A fuse link's flag is held down against a spring until the fuse opens. The part wanted is the tie that holds it, 300,000 a year.

Origin: the point where the tie hangs in a small brass retainer, z upward.

- The retainer has a 0.3 mm hole in a funnel-shaped floor; the tie must not pull through it.
- It then passes a second 0.3 mm hole on the same axis, at z = −3.0.
- It ends on the vertical side of a copper foot, 4 mm to one side; the foot spans z = −38.7 to −40.7.
- Spring load: 3.4 N, held for years. About 5 N draws it taut while it is being joined.
- It lies electrically in parallel with a 0.9 mΩ conductor carrying 80 A, and must take almost none of that.
- When that conductor opens, up to 500 V must melt it at once.

The tie must be strong yet poor at conducting, so it is nickel-chromium wire, 0.2 mm in diameter. Over about 39 mm it has some 1.3 Ω and takes 80 × 0.0009 / 1.3 = 0.06 A in service. The spring loads it to 3.4 / 0.0314 = 108 MPa, and the 5 N pull at fitting to about 160 MPa.

A head 0.45 mm across and 0.15 mm high is formed on the end, too large for the 0.3 mm hole. The wire is supplied straight and bent only as it is fitted. From the second hole it slants about 6° to the foot, so it bears lightly on that hole's rim.

The last 1.5 mm lies along the foot's side for a silver braze. Beyond it an 8 mm tail gives the fitter something to draw on, and is then folded aside.

The model, in OpenSCAD:

```openscad
// Indicator wire. It hangs by its head in the retainer, and is brazed taut to a flat of the bottom foot; its tail is folded aside.

$fn = 96;

LENGTH = 78.5;
LUG_GAP = 44;  // between the inner faces of the fuse link's two end plates
PLATE_T = 2;
PORT_X = -12.5;
PORT_D = 5.8;
FOOT_FLATS = 17;
FOOT_T = 2;
NIP = 0.05;
WIRE_D = 0.2;
WIRE_R = 0.3;
WIRE_HEAD_D = 0.45;
WIRE_HEAD_H = 0.15;
WIRE_LAP = 1.5;  // the braze on the bottom foot
WIRE_TAIL = 8;  // the tail that draws the wire taut
FUNNEL = 18;
CUP_T = 0.2;
CUP_H = 7.6;
SPRING_D = 4.8;
SPRING_L = 7;
RETAINER_D = 3.4;
RETAINER_H = 5;
MID = LENGTH / 2;
PLATE_IN = MID + LUG_GAP / 2;
PLATE_OUT = PLATE_IN + PLATE_T;
BLADE_Z = PLATE_IN + NIP;
STRIP_L = 2 * (BLADE_Z - FOOT_T - MID);
FOOT_Z = MID - STRIP_L / 2;
SLOPE = tan(FUNNEL);
CUP_TOP = PLATE_OUT + CUP_T;
CUP_TIP = CUP_TOP - CUP_H - SLOPE * PORT_D / 2;
SPRING_Z = CUP_TOP - CUP_H + CUP_T - SLOPE * (PORT_D - CUP_T - SPRING_D) / 2;
RETAINER_TOP = SPRING_Z + SPRING_L + CUP_T;
WIRE_Z = RETAINER_TOP - RETAINER_H + CUP_T - SLOPE * (RETAINER_D - CUP_T - WIRE_HEAD_D) / 2;
WIRE_X = -PORT_X - (FOOT_FLATS + WIRE_D) / 2;

TIP_Z = CUP_TIP - WIRE_Z;
BRAZE_Z = FOOT_Z - WIRE_Z;
TAIL_Z = BRAZE_Z - WIRE_LAP;
LEAN = atan2(WIRE_X, TIP_Z - BRAZE_Z);  // of the wire between the second hole and the foot
BEND_L = WIRE_R * tan(LEAN / 2);  // from a leaning bend's corner to its ends
LEAN_STEPS = 4;
TAIL_STEPS = 24;

// Each station: centre, lean towards +x, turn towards +y
WIRE_PATH = [
    [[0, 0, WIRE_HEAD_H / 2], 0, 0],  // inside the head
    for (i = [0:LEAN_STEPS])
        let (a = LEAN * i / LEAN_STEPS)
        [[WIRE_R * (1 - cos(a)), 0, TIP_Z + BEND_L - WIRE_R * sin(a)], a, 0],
    for (i = [0:LEAN_STEPS])
        let (a = LEAN * (1 - i / LEAN_STEPS))
        [[WIRE_X - WIRE_R * (1 - cos(a)), 0, BRAZE_Z - BEND_L + WIRE_R * sin(a)], a, 0],
    for (i = [0:TAIL_STEPS])
        let (b = 90 * i / TAIL_STEPS)
        [[WIRE_X, WIRE_R * (1 - cos(b)), TAIL_Z + WIRE_R * (1 - sin(b))], 0, b],
    [[WIRE_X, WIRE_TAIL, TAIL_Z], 0, 90]
];

function ring(station, r) =
    let (p = station[0], a = station[1], b = station[2])
    [for (i = [0:$fn - 1])
        let (t = 360 * i / $fn)
        p + r * (cos(t) * [cos(a), 0, sin(a)] + sin(t) * [0, cos(b), sin(b)])];

module sweep_circle(path, r) {
    n = $fn;
    last = len(path) - 1;
    polyhedron(
        points = [for (station = path) each ring(station, r)],
        faces = [
            [for (i = [n - 1:-1:0]) i],
            for (k = [0:last - 1], i = [0:n - 1])
                let (j = (i + 1) % n)
                [k * n + i, k * n + j, (k + 1) * n + j, (k + 1) * n + i],
            [for (i = [0:n - 1]) last * n + i]
        ],
        convexity = 4
    );
}

module wire() {
    union() {
        sweep_circle(WIRE_PATH, WIRE_D / 2);
        cylinder(d = WIRE_HEAD_D, h = WIRE_HEAD_H);
    }
}

wire();
```
